- Needed: a support that holds a round encoder board over a spinning code disc, and keeps bearing grease away from the disc. 30,000 a year.
- Datum: the machined floor of the encoder room, flat to 43 mm diameter, on the shaft axis.
- The floor has a central bore of 20 H8, 3 mm deep, with a ball bearing behind it. Two tapped M2 holes lie 17.5 mm from the axis, opposite each other.
- A hub of 12 mm diameter comes up through that bore, turning at up to 6000 rpm. It carries a 26 mm disc whose reading face is 7.4 mm above the floor. Hub and disc are fitted from above, after the support is in place and before the board.
- The board is 42 mm across and 1.6 mm thick. Its sensor hangs 0.9 mm below it and must stand 1.7 mm from the disc.
- The board must fit only one way round.
- The motor body runs at around 90 °C.

The height follows from the neighbours: 7.4 + 1.7 + 0.9 = 10 mm from floor to board. It must hold at 90 °C, so I mould a cup in PPS-GF40, which creeps and shrinks little.

A spigot of 19.89 mm enters the 20 mm bore. The 0.11 mm of play lets even the largest moulding go in. The cup's floor, 1.5 mm thick, closes to a 13 mm hole round the 12 mm hub; that 0.5 mm ring is all the grease can pass.

Two towers stand over the M2 holes. One pair of long screws therefore clamps board and carrier together, and the load goes straight down the plastic. The towers stay 1.8 mm clear of the disc's edge.

Two pegs of 1.5 mm, at 40° and 235°, locate the board. Because they are not opposite each other, it cannot go on turned round. Walls are 1.5 mm with draft, and everything draws from a parting at the seat.

The part in CadQuery (millimetres):

```python
"""Encoder carrier."""

import math
import cadquery as cq

M2 = (2, 0.4, 1.6, 2.4)
CARRIER_PILOT, CARRIER_PLAY = 20, 0.11
HUB_D = 12
CARRIER_D, CARRIER_H, CARRIER_WALL = 42, 10, 1.5
CARRIER_SCREW_R = 17.5
BOARD_PEG_R = 18.8
BOARD_PEG_D = 1.5
BOARD_PEG_ANGLES = (40, 235)  # uneven, so that the board fits one way
BOARD_T = 1.6


def polar(radius, angle):
    return radius * math.cos(math.radians(angle)), radius * math.sin(math.radians(angle))


def make_encoder_carrier():
    """Holds the board over the disc. Its floor closes round the hub and keeps bearing grease off the disc."""
    outer, pilot, hole, t = CARRIER_D / 2, (CARRIER_PILOT - CARRIER_PLAY) / 2, HUB_D / 2 + 0.5, CARRIER_WALL
    section = (
        cq.Sketch()
        .polygon([(hole, 0), (pilot - t, 0), (pilot - t + 0.05, -2.2), (pilot - 0.3, -2.2), (pilot, -1.9),
                  (pilot, 0), (outer, 0), (outer - 0.15, CARRIER_H),
                  (outer - t, CARRIER_H), (outer - t - 0.15, t), (hole, t), (hole, 0)])
        .vertices(cq.selectors.NearestToPointSelector((outer - t - 0.15, t, 0)))
        .fillet(0.6)
    )
    carrier = cq.Workplane("XZ").placeSketch(section).revolve(360, (0, 0, 0), (0, 1, 0))

    for angles, centre, radius in (((0, 180), CARRIER_SCREW_R, 2.7), (BOARD_PEG_ANGLES, BOARD_PEG_R, 1.3)):
        for angle in angles:
            carrier = carrier.union(
                cq.Solid.makeCone(radius, radius - 0.15, CARRIER_H - t, cq.Vector(*polar(centre, angle), t))
            )
    for angle in BOARD_PEG_ANGLES:
        carrier = carrier.union(
            cq.Solid.makeCone(BOARD_PEG_D / 2, BOARD_PEG_D / 2 - 0.05, BOARD_T + 0.4,
                              cq.Vector(*polar(BOARD_PEG_R, angle), CARRIER_H))
        )
    for angle in (0, 180):
        carrier = carrier.cut(
            cq.Solid.makeCone(M2[3] / 2, M2[3] / 2 + 0.1, CARRIER_H, cq.Vector(*polar(CARRIER_SCREW_R, angle), 0))
        )
    return carrier


result = make_encoder_carrier()
```
